Each time a vial is pierced, a steel needle dives through a sprung cover and its lip seal. This ring sits just above the seal and steers the needle in.

- Its seat in the steel gland is 9 mm across and 1.5 mm deep. A plate with a 6 mm hole closes the top.
- The needle's shank is 3.5 mm; its nose is a cone with a 2.1 mm tip. It comes from above and may arrive up to 1 mm off centre.
- The shank must not touch the steel, and must be centred before it spreads the seal.
- 60,000 strokes, dry, in warm moist gas that must pick up no grease.
- 100 a year, plus spares.

Sixty thousand dry strokes on a steel needle, with no grease allowed, ask for PTFE. It slides without lubricant and won't score the shank that the seal has to run on.

The bore is 3.65 mm, 0.15 over the shank: close enough to centre it for the seal, loose enough not to grip when warm. At the top it opens to 4.65 mm over 0.5 mm. With a 2.1 mm tip that catches a needle (4.65 - 2.1)/2 = 1.3 mm off centre.

Outside it is 8.96 mm and 1.5 mm high, so it fills its seat and the plate holds it down with no fastening. A technician tips it out with the seal. It is turned, reamed, countersunk and parted off the rod in one chucking, so bore and outside share an axis.

The model, in FreeCAD:

```python
"""Needle guide. Its funnel centres the cover on the outer needle before the shank reaches the seal, and keeps the shank off the steel."""

import FreeCAD as App
import Part
from FreeCAD import Vector

NEEDLE_GUIDE = (9, 1.5)
OUTER_NEEDLE = (3.5, 2.7, 19.5)
LEAD_IN = 0.5
SLIP = 0.04  # off a turned spigot, for a reamed hole
NEEDLE_WAY = OUTER_NEEDLE[0] + 0.15


def turned(corners):
    """Half a section revolved about z, from (diameter, z)."""
    points = [Vector(d / 2, 0, z) for d, z in corners]
    section = Part.Face(Part.makePolygon(points + points[:1]))
    return section.revolve(Vector(0, 0, 0), Vector(0, 0, 1), 360)


outside, high = NEEDLE_GUIDE[0] - SLIP, NEEDLE_GUIDE[1]
guide = turned([(NEEDLE_WAY, 0), (outside, 0), (outside, high), (NEEDLE_WAY + 2 * LEAD_IN, high), (NEEDLE_WAY, high - LEAD_IN)])

result = guide
Part.show(result)
```
